For a tower that slides 50 mm to either side on two fixed bars:

- The part houses the two plain bushes that run on one bar, and joins them to the tower.
- Bar: 70 mm. Bushes: 80 mm outside, 60 mm long, each with a 92 x 5 mm flange, one pressed into either end.
- Datum: the tower's centre plane. Cheeks 20 mm thick stand from 130 to 150 mm on both sides, with round openings of 100.4 mm. A 15 mm plate with the same opening stands from 25 to 40 mm on one side.
- The fixed frame's walls are 285 mm from the centre in mid travel.
- Load: up to 78 kN across the bar, shared by the two bushes.
- The bushes need grease from outside, from above.
- 80 a year, used outdoors.

The load should pass from bush to cheek with little bending. At 320 mm long, the sleeve ends 10 mm outside each cheek, and each 60 mm bush reaches from 100 to 160 mm. The cheek, at 130 to 150 mm, stands over the bush. The 10 mm that project also give room for a fillet weld. With the flange, the end is at 165 mm and keeps 70 mm from the frame's wall at full travel.

It is turned from thick-walled S355 tube, to 100 mm outside and at first only 78 mm inside, which leaves 1 mm all round for the last cut. Three plates are welded round it, and that heat pulls a bore out of true, so the bore is cut to its 80 mm right through after welding, and its ends are chamfered, before the bushes go in. A plain through bore lets one tool do both seats.

One M6 hole at mid length takes a grease nipple. It feeds the 200 mm of space between the bushes, so a single nipple serves both. The bore's ends are chamfered by 0.5 mm to start the bushes.

The part in build123d (millimetres):

```python
"""Shift sleeve, as finished. z runs along the bar, with z = 0 on the tower's centre plane; +y is up."""

from math import atan2, cos, degrees, radians, sin
from build123d import *

SLEEVE_D = 100
SLEEVE_BORE = 80
SLEEVE_HALF = 160
NIPPLE_ANGLE = 90


def polar(r, angle, centre=(0, 0)):
    return centre[0] + r * cos(radians(angle)), centre[1] + r * sin(radians(angle))


def heading(a, b):
    return degrees(atan2(b[1] - a[1], b[0] - a[0]))


def facing(point, way):
    """A place whose z axis points that way."""
    return Plane(origin=point, z_dir=way).location


def nipple_seat(outside):
    way = (*polar(1, NIPPLE_ANGLE), 0)
    return facing(Vector(way) * outside / 2, way)


def outline(*corners, mode=Mode.ADD):
    """In a sketch: a polygon whose corners are (u, v) or (u, v, radius)."""
    face = Face(Wire.make_polygon([c[:2] for c in corners]))
    for u, v, r in (c for c in corners if len(c) == 3):
        face = face.fillet_2d(r, [face.vertices().sort_by_distance((u, v, 0))[0]])
    add(face if face.normal_at().Z > 0 else -face, mode=mode)


def drill(d, depth, *places):
    """In a part: holes that go in against each place's z axis."""
    with Locations(*places):
        Cylinder(d / 2, depth, align=(Align.CENTER, Align.CENTER, Align.MAX), mode=Mode.SUBTRACT)


def turned(*profile, mode=Mode.ADD):
    """In a part: a body turned about z; a corner (r, z, c) is chamfered by c."""
    points = []
    for before, corner, after in zip([profile[-1], *profile], profile, [*profile[1:], profile[0]]):
        points += [polar(corner[2], heading(corner, other), corner) for other in (before, after)] if len(corner) == 3 else [corner]
    with BuildSketch(Plane.XZ) as section:
        outline(*points)
    revolve(section.sketch, Axis.Z, mode=mode)


def sleeve(outside, bore, end, start=0):
    with BuildPart() as part:
        turned((bore / 2, start, 0.5), (outside / 2, start, 1), (outside / 2, end, 1), (bore / 2, end, 0.5))
    return part.part


outside = SLEEVE_D
bore = SLEEVE_BORE
half = SLEEVE_HALF

with BuildPart() as tube:
    add(sleeve(outside, bore, half, -half))
    drill(6, outside / 2, nipple_seat(outside))

result = tube.part
```
